A survey drone's starboard wing plugs on by hand. This rib closes the foam root and carries the latches and electrical plugs.

Datum: leading edge at the foam's end; aft, up and inboard in mm.
- Foam section: NACA four-digit, chord 330, thickness 46, camber 16.6 at 40% of the chord, trailing edge 3 thick; set 2.9° nose up.
- The fuselage's rib stands 17.5 inboard.
- Two bonded 19.9 tubes pass through at 50 and 207 aft, 4 up.
- Two D-sub plugs at 86 and 129 aft, 6 up; screws 33.3 apart along the chord; flange faces 14.1 inboard.
- Two spring hooks, 16 wide, at 86 and 172 aft. Their feet sit 8 inboard, each with two screws 10 apart, 5.4 below the datum. A finger presses them from below.
- The hooks together hold 55 N of pull; the tubes take the bending.
- Outdoors; repeated rigging.
- 400 a year.

Plugs, latches and tubes must line up every time the wing goes on, so I want all their seats in one piece. An injection moulding in polycarbonate gives that, and it is tough enough for rigging by hand.

The shape is a tray open toward the fuselage: a 2 mm web against the foam and a band round the edge, about 2.0 mm thick at the web and 1.6 mm at the rim. It is 17.2 mm deep, which leaves 0.3 mm at the joint. Everything draws one way, and the band has 0.7° of draft.

Bosses of 23.7 mm hold the tubes through the full depth, so the rib stays square to them. Small bosses of 4.8 mm carry the plug and hook screws. Under each hook the band has a notch 20 mm wide for a finger. The band stands about 0.6 mm proud of the foam and guards its edge.

The part in build123d (millimetres):

```python
"""Wing rib right. x runs outboard, y forward and z up; the brief's datum lies at (211, 100, 340)."""

import math
from functools import cache
from build123d import *

DRAFT = 0.7  # of injection mouldings, degrees
RAKE = 0.0012  # draft of a rib's trailing edge, over its chord
PILOT = 1.75  # hole for a 2.2 tapping screw
WING_Z, INCIDENCE, CAMBER = 340, 2.9, 0.36  # leading edge; degrees; camber over thickness
STUB_X, WING_JOINT, WING_ROOT = 178, 193.5, 211
WING = [(WING_ROOT, 100, -230, 46, 0), (590, 100, -230, 46, 0), (1450, 100, -194, 39, 0)]
SPARS, SPAR_Z, SLEEVE = (50, -107), 344, (19.9, 17, 945)  # 20 tube, ground to slide in the fuselage's tubes
PLUGS_Y, PLUG_Z, PLUG_GAP = (14, -29), 346, 6.8  # two 7W2 in each wing joint: one for the front rotor, one for the rear
WEB, BAND, PROUD, PARTED = 2, 1.7, 0.4, 0.3  # web and band of a rib; over the foam; gap at a joint
HOOK = (25, 16, 0.4, 8.5)  # reach, width, thickness, foot
HOOK_SCREWS = [(5, -4.6), (-5, -4.6)]
HOOK_BOSS = 8
FINGER = (3, 22.5, 20)  # notch under each hook, shared with the fuselage's rib: from and to along the hook, width
WING_HOOKS, WING_HOOK_Z = (14, -72), 330
RIB_NOTCHES, RIB_NOTCH = (72, -85), (7, 2.5)  # in the crown of each wing's rib
DSUB_A = (39.1, 33.3, 24.6)
CUT = Mode.SUBTRACT
FAR = 2000
SLOPE = math.tan(math.radians(DRAFT))


def slab(x=(-FAR, FAR), y=(-FAR, FAR), z=(-FAR, FAR)):
    """The room between pairs of planes."""
    (x0, x1), (y0, y1), (z0, z1) = sorted(x), sorted(y), sorted(z)
    return Solid.make_box(x1 - x0, y1 - y0, z1 - z0, Plane((x0, y0, z0)))


def about(middle, width):
    return middle - width / 2, middle + width / 2


def rod(d, start, way, length, taper=0):
    """A round boss or hole; it narrows by taper degrees."""
    plane = Plane(start, z_dir=way)
    return Solid.make_cone(d / 2, d / 2 - length * math.tan(math.radians(taper)), length, plane) if taper else Solid.make_cylinder(d / 2, length, plane)


def pilot(mouth, way, depth, d=PILOT + 0.1):
    """A cored hole for a screw, from just outside its mouth."""
    return rod(d, Vector(mouth) - Vector(way) * 0.2, way, depth + 0.2, 0.55)


def rounded(corners):
    """A face through corners (x, y, radius)."""
    with BuildSketch() as sketch:
        points = [c[:2] for c in corners]
        area = sum(a[0] * b[1] - a[1] * b[0] for a, b in zip(points, points[1:] + points[:1]))
        Polygon(*(points if area > 0 else points[::-1]), align=None)
        for x, y, radius in corners:
            if radius:
                fillet(sketch.vertices().sort_by_distance((x, y, 0))[0], radius)
    return sketch.face()


def prism(face, plane, start, end):
    return Solid.extrude(plane.offset(start) * face, plane.z_dir * (end - start))


def foil(chord, thick, camber=0, tail=3, swell=0, grow=0, until=1, steps=8):
    """Points (aft, up) of a NACA four-digit section, from the upper trailing edge round the nose to the lower."""
    def point(t):
        u = t * t
        half = 5 * thick * (0.2969 * abs(t) - 0.126 * u - 0.3516 * u**2 + 0.2843 * u**3 - 0.1036 * u**4)
        half += tail / 2 * u + swell * 17.7 * u**6 * (1 - u)
        return Vector(u * chord, camber * (1 - ((u - 0.4) / (0.4 if u < 0.4 else 0.6)) ** 2) + math.copysign(half, t))

    points = []
    for k in range(steps, -steps - 1, -1):
        t = math.sqrt(until) * k / steps
        along = (point(t + 0.001) - point(t - 0.001)).normalized()
        p = point(t) + Vector(-along.Y, along.X) * grow
        points.append((p.X, p.Y))
    return points


def closed(points):
    return Wire([Edge.make_spline(points, parameters=list(range(len(points)))), Edge.make_line(points[-1], points[0])])


def chord_z(y):
    return WING_Z - (WING[0][1] - y) * math.tan(math.radians(INCIDENCE))


def wing_section(x, front, back, thick, rise=0, camber=None, **shape):
    chord = front - back
    points = foil(chord, thick, camber or CAMBER * thick, **shape)
    return closed([(x, front - u, chord_z(front - u) + h + rise * u / chord) for u, h in points])


def root_section(x, grow=0, until=1):
    return wing_section(x, *WING[0][1:], grow=grow, until=until)


def ruled(*sections):
    return Solid.make_loft(sections, ruled=True)


def hook_frame(origin, along, out):
    return Plane(origin, x_dir=along, z_dir=out).location


def wing_hooks(side=1):
    return [hook_frame((side * (STUB_X + HOOK[0]), y, WING_HOOK_Z), (-side, 0, 0), (0, 0, -1)) for y in WING_HOOKS]


def rib_tray(section, back, face, until):
    """A web with a band round it, along x: the outer body and the room inside."""
    way, lean = math.copysign(1, face - back), abs(face - back) * SLOPE
    outer = ruled(section(back, PROUD + lean), section(face, PROUD, 1 - RAKE))
    inner = ruled(section(back + way * WEB, PROUD + lean - BAND - 0.3, until - RAKE), section(face + way * 0.1, PROUD + 2 * lean - BAND - 0.3, until))
    return outer, inner


def hook_bosses(frames, depth):
    """Two bosses under each hook's foot, and their holes. Where the foot lies on the web, they stand behind it."""
    places = [f * Pos(0, y, z) for f in frames for y, z in HOOK_SCREWS]
    boss = rod(4.8, (1 - depth, 0, 0), (1, 0, 0), depth - 1, DRAFT) if depth > WEB else rod(4.8, (-1, 0, 0), (-1, 0, 0), HOOK_BOSS - 1, DRAFT)
    return [p * boss for p in places], [p * pilot((0, 0, 0), (-1, 0, 0), HOOK_BOSS - 1.2) for p in places]


def finger_notches(frames, joint, end):
    """One rib's half of the notch through which a finger presses each hook: from the joint to an end, along the hook."""
    mouth, half = joint - math.copysign(1, end - joint), FINGER[2] / 2
    notch = rounded([(mouth, -half - 0.5, 0), (end, -half, 3), (end, half, 3), (mouth, half + 0.5, 0)])
    return [f * prism(notch, Plane.XY, -1, 14) for f in frames]


def plug_frames(way, side=1):
    """The faces of the flanges of a wing joint's sockets (1) or plugs (-1), z toward the mate."""
    return [Plane((side * (WING_JOINT - way * PLUG_GAP / 2), y, PLUG_Z), x_dir=(0, 1, 0), z_dir=(side * way, 0, 0)).location for y in PLUGS_Y]


def plug_seats(frames, shell, depth):
    """Bosses under each D-sub's flange, and their holes with the window for its back."""
    _, holes, nose = shell
    return ([f * rod(4.8, (x, 0, -depth + 1), (0, 0, 1), depth - 1.8, DRAFT) for f in frames for x in about(0, holes)],
            [*(f * slab(about(0, nose + 2.6), about(0, 11), (-depth - 1, 0)) for f in frames),
             *(f * pilot((x, 0, -0.8), (0, 0, -1), depth) for f in frames for x in about(0, holes))])


def tube_seats(d, back, face, places, way=(1, 0, 0)):
    """Bosses round the tubes that cross a rib, and their bores."""
    along, depth = Vector(way) * math.copysign(1, face - back), abs(face - back)
    starts = [Vector(p) + Vector(way) * back for p in places]
    return ([rod(d + 3.8, p + along, along, depth - 1, DRAFT) for p in starts],
            [Solid.make_cone(d / 2 + 0.03, d / 2 + 0.03 + (depth + 2) * 0.009, depth + 2, Plane(p - along, z_dir=along)) for p in starts])


@cache
def make_wing_rib_right():
    face = WING_JOINT + PARTED
    outer, inner = rib_tray(root_section, WING_ROOT, face, 0.987)
    tubes = tube_seats(SLEEVE[0], WING_ROOT, face, [(0, y, SPAR_Z) for y in SPARS])
    plug = plug_seats(plug_frames(-1), DSUB_A, WING_ROOT - WING_JOINT - PLUG_GAP / 2)
    hooks = hook_bosses(wing_hooks(), WING_ROOT - STUB_X - HOOK[0])
    with BuildPart() as rib:
        add(outer)
        add(inner, mode=CUT)
        add([*tubes[0], *plug[0], *hooks[0]])
        add([*tubes[1], *plug[1], *hooks[1], *finger_notches(wing_hooks(), STUB_X + HOOK[0] - face, FINGER[0])], mode=CUT)
        add([slab((0, face + RIB_NOTCH[1]), about(y, RIB_NOTCH[0]), (SPAR_Z + 10, FAR)) for y in RIB_NOTCHES], mode=CUT)
    return rib.part


result = make_wing_rib_right()
```
